- Outer half of a toy robot's right shoe, which rolls sideways as the robot dances.
- Datum: middle of the sole on the floor; x toward the other foot, so this half lies at x < 0; y rearward, z up; mm.
- Inner half meets it at x = 0; 2.3 x 8 screws from the inner side at (y, z) = (±27, 9.6).
- Two rollers, 12 across and 6 wide, at y = -15 and 15.5, axes along y at z = 6. Their 2 mm axles are 10 long and turn with them.
- Leg shell over it: 3.6 mm pegs at (-5, 15) and (8, 15); ribs come down to z = 23.5 at y = -10.3 and 11.3; the strut's foot between them reaches z = 23.8.
- The sole must stay flat on its rollers though the leg has about 2° of play.
- Load: a quarter of 320 g on each roller; in the abuse test, 67 N in any level direction at z = 10.
- 200,000 a year.

The shoe stands on a line of rollers at its middle, so its edge must not touch when the leg's play lets it tilt. The sole starts 0.8 mm above the floor and rises by 2.5° to the side. At 19.5 mm out it is 1.65 mm up, which allows 4.8°.

The axles lie on the seam. Ribs beside each roller carry half-round seats 2.15 mm wide, and the other half closes them, so no clips are needed.

The top has a saddle for the leg's ribs and the strut's foot. Its floor stays close under the ribs, so a hard pull brings them into contact and spares the pegs. Floor and ends lean 4°, where the mould shuts.

The wall is 2.3 mm of ABS, because the test pulls on this piece directly. Two long bosses take the screws, which leaves the outer side clean. It is injection moulded and draws along x; the toe's crease is a 1 mm step.

CAD program (build123d, mm):

```python
"""Right shoe outer."""

import math
from functools import cache
from itertools import accumulate
from build123d import *

DRAFT = 1  # degrees, on walls
RIB_DRAFT = 0.6  # degrees, on ribs and bosses
SHUT_DRAFT = 4  # degrees, on the edges of openings, where the mould's halves shut on each other
RIB = 1.1
SHAFT_PLAY = 0.15
PILOT_D = 1.84
BOSS_D = 4.6
SOLE_Z, SOLE_RISE = 0.8, 2.5  # degrees from the rollers to each side: the edges stay off the floor over all the play of the leg's pivots
SHOE = [(SOLE_Z, -39.8, 38, 19.5, 3.4), (6, -39.5, 37.7, 19.4, 3.4), (11, -38.8, 37, 19.2, 3.3), (16, -37.2, 35.8, 18.5, 3.2), (20.5, -34.7, 34, 17, 3.1),
        (24.3, -31.4, 31.5, 14.6, 3), (27.4, -27.5, 28, 11, 3), (29.4, -23.3, 24, 6.5, 3), (30.2, -20, 20.5, 2.4, 3)]  # z, toe, heel, half width, fullness
SHOE_WALL = 2.3  # the toe cap is thinner by its step
TOE_STEP, TOE_CREASE = 1, (-10, 28.5, 12.3, 38)  # the crease lies on a cone: y of its axis, radius, z there, slope
SHOE_SCREWS = [(-27, 9.6), (27, 9.6)]
SADDLE_Y, SADDLE_Z = 12.7, 23.4
ROLLER_D, ROLLER_W, ROLLER_Y = 12, 6, (-15, 15.5)
PIN_D = 2
PIN_L = 10
LEG_PEGS, LEG_PEG_D = [(-5, 15), (8, 15)], 3.6


def tan(degrees):
    return math.tan(math.radians(degrees))


def outline(points, corner=0):
    area = sum(a[0] * b[1] - b[0] * a[1] for a, b in zip(points, [*points[1:], points[0]]))
    with BuildSketch() as sketch:
        Polygon(*(points if area > 0 else points[::-1]), align=None)
        if corner:
            fillet(sketch.vertices(), corner)
    return sketch.face()


def panel(u0, u1, v0, v1, corner=0):
    return outline([(u0, v0), (u1, v0), (u1, v1), (u0, v1)], corner)


def disc(centre, d):
    return Pos(*centre) * Face(Wire.make_circle(d / 2))


def prism(face, start, stop, draft=0):
    """The face, which has its true size at z = start, drawn out to z = stop; draft narrows it on the way."""
    way = Vector(0, 0, abs(stop - start))
    face = face if face.normal_at().Z > 0 else -face
    solid = Solid.extrude_taper(face, way, draft) if draft else Solid.extrude(face, way)
    return Pos(0, 0, start) * (solid if stop > start else solid.mirror(Plane.XY))


def along_y(face, start, stop, draft=0):
    """A prism of an outline (x, z) in the front view."""
    return Plane.XZ.location * prism(face, -start, -stop, draft)


def along_x(face, start, stop, draft=0):
    """A prism of an outline (y, z) in the side view."""
    return Plane.YZ.location * prism(face, start, stop, draft)


def block(x0, x1, y0, y1, z0, z1):
    return Solid.make_box(abs(x1 - x0), abs(y1 - y0), abs(z1 - z0), Plane((min(x0, x1), min(y0, y1), min(z0, z1))))


def turned(points):
    """A solid of revolution about z from its profile (radius, z)."""
    return Solid.revolve(Plane.XZ.location * outline(points), 360, Axis.Z)


def peg(d, tip, root, draft=RIB_DRAFT):
    """A round post on the z axis, d across at its tip and wider toward its root."""
    return turned([(0, tip), (d / 2, tip), (d / 2 + abs(root - tip) * tan(draft), root), (0, root)])


def facing(point, way):
    """A place whose z axis points that way."""
    return Plane(origin=point, z_dir=way).location


def boss(length):
    """A screw boss with its tip on z = 0; the screw comes from +z."""
    return peg(BOSS_D, 0, -length)


def pilot(depth, d=PILOT_D):
    return turned([(0, 0.5), (d / 2 + 0.25, 0.5), (d / 2 + 0.25, 0), (d / 2, -0.4), (d / 2 - (depth - 0.4) * tan(RIB_DRAFT), -depth), (0, -depth)])


def arch(z, a0, a1, height, fullness, tilt):
    """Half a superellipse at height z, from y = a0 to a1 at the parting, out to x = height. It leans in for draft, and begins just past x = 0."""
    middle, half, rise = (a0 + a1) / 2, (a1 - a0) / 2, height + OVERRUN
    lean = min(tan(1.5) * rise, half / 2)
    fine = []
    for k in range(121):
        turn = k * math.pi / 120
        up = abs(math.sin(turn)) ** (2 / fullness) if 0 < k < 120 else 0
        across = math.copysign(abs(math.cos(turn)) ** (2 / fullness), math.cos(turn))
        fine.append((rise * up - OVERRUN, middle + (half - lean * up) * across))
    run = [0, *accumulate(math.dist(a, b) for a, b in zip(fine, fine[1:]))]
    spans = 16 if fullness > 2.9 else 12
    points = [[between(list(zip(run, column)), run[-1] * k / spans) for column in zip(*fine)] for k in range(spans + 1)]
    points = [Vector(x, y, z + tilt * x) for x, y in points]
    ends = [Vector(way * rise, -lean, way * tilt * rise).normalized() * (run[-1] / spans) for way in (1, -1)]
    return Wire([Edge.make_spline(points, ends, parameters=list(range(spans + 1)), scale=False), Edge.make_line(points[-1], points[0])])


def half_body(rows, past=0, rise=RIB_DRAFT):
    """A smooth half body on the +x side through rows (z, y0, y1, height, fullness); its flat bottom and top are drafted."""
    tilts = [tan(rise), *[0] * (len(rows) - 2), -tan(DRAFT)]
    return Solid.make_loft([arch(*row, tilt) for row, tilt in zip(rows, tilts)]).split(Plane.YZ.offset(-past))


def between(table, at):
    """The second column of a table where its first is at."""
    (a0, v0), (a1, v1) = next((pair for pair in zip(table, table[1:]) if at <= pair[1][0]), table[-2:])
    return v0 + (v1 - v0) * (at - a0) / (a1 - a0)


def fitted(features, wall_middle, side):
    """Bosses and ribs, cut off in the middle of the wall of a half shell that lies in the block side."""
    outside = side - wall_middle
    return [max((feature - outside).solids(), key=lambda solid: solid.volume) for feature in features]


OVERRUN = 0.6
OUTWARD = block(0, 90, -90, 90, -90, 150)


@cache
def shoe_skin(inset=0):
    """The +x half of a shoe."""
    low, high = SHOE[0][0], SHOE[-1][0]
    half, width = (SHOE[0][2] - SHOE[0][1]) / 2, SHOE[0][3]
    rows = [((low + high) / 2 + (z - (low + high) / 2) * (1 - 2 * inset / (high - low)), toe * (1 - inset / half), heel * (1 - inset / half), w * (1 - inset / width), n)
            for z, toe, heel, w, n in SHOE]
    return half_body(rows, 0.4 * bool(inset), SOLE_RISE)


def inward(y, z, x=0):
    return facing((x, y, z), (-1, 0, 0))


def ribs(y, gap, z0, z1):
    """Two ribs along x, one on each side of y."""
    return [along_x(panel(y + side * (gap - 0.26), y + side * (gap + RIB + 0.26), z0, z1), 25, 0, RIB_DRAFT) for side in (1, -1)]


def shoe_openings():
    windows = [along_x(panel(y - ROLLER_W / 2 - 0.15, y + ROLLER_W / 2 + 0.15, -1, ROLLER_D / 2), -1, ROLLER_D / 2 + 0.2, RIB_DRAFT) for y in ROLLER_Y]
    more = 11.5 * tan(SHUT_DRAFT)  # it widens toward the seam, under the leg shell, whose ribs stand close over its floor
    saddle = along_x(panel(-SADDLE_Y - more, SADDLE_Y + more, SADDLE_Z - 0.2 - more, 40), -1, 20, SHUT_DRAFT)
    return [*windows, saddle]


@cache
def shoe_shell():
    y, radius, z, slope = TOE_CREASE
    crease = Pos(0, y, 0) * Rot(0, 0, 180) * turned([(0, z + radius * tan(slope)), (radius + 10, z - 10 * tan(slope)), (radius + 10, -5), (0, -5)])
    with BuildPart() as shell:
        add(shoe_skin())
        add(along_x(panel(-50, y - 1, 5, 40), 30, -1, DRAFT) - crease - shoe_skin(TOE_STEP), mode=Mode.SUBTRACT)
        add(shoe_skin(SHOE_WALL), mode=Mode.SUBTRACT)
        add(fitted([rib for at in ROLLER_Y for rib in ribs(at, ROLLER_W / 2 + 0.35, -1, ROLLER_D / 2 + 3.5)], shoe_skin(SHOE_WALL - 0.6), OUTWARD))
        add(shoe_openings(), mode=Mode.SUBTRACT)
        seats = [along_y(disc((0, ROLLER_D / 2), PIN_D + SHAFT_PLAY), at - PIN_L / 2 - 0.3, at + PIN_L / 2 + 0.3) for at in ROLLER_Y]
        add([*seats, *[along_x(disc(at, LEG_PEG_D + 0.15), 12, 25) for at in LEG_PEGS]], mode=Mode.SUBTRACT)
    return shell.part


@cache
def make_left_shoe_outer():
    with BuildPart() as half:
        add(shoe_shell())
        add(fitted([inward(*at) * boss(22) for at in SHOE_SCREWS], shoe_skin(SHOE_WALL - 0.6), OUTWARD))
        add([inward(*at) * pilot(12) for at in SHOE_SCREWS], mode=Mode.SUBTRACT)
    return half.part


result = mirror(make_left_shoe_outer(), Plane.YZ)
```
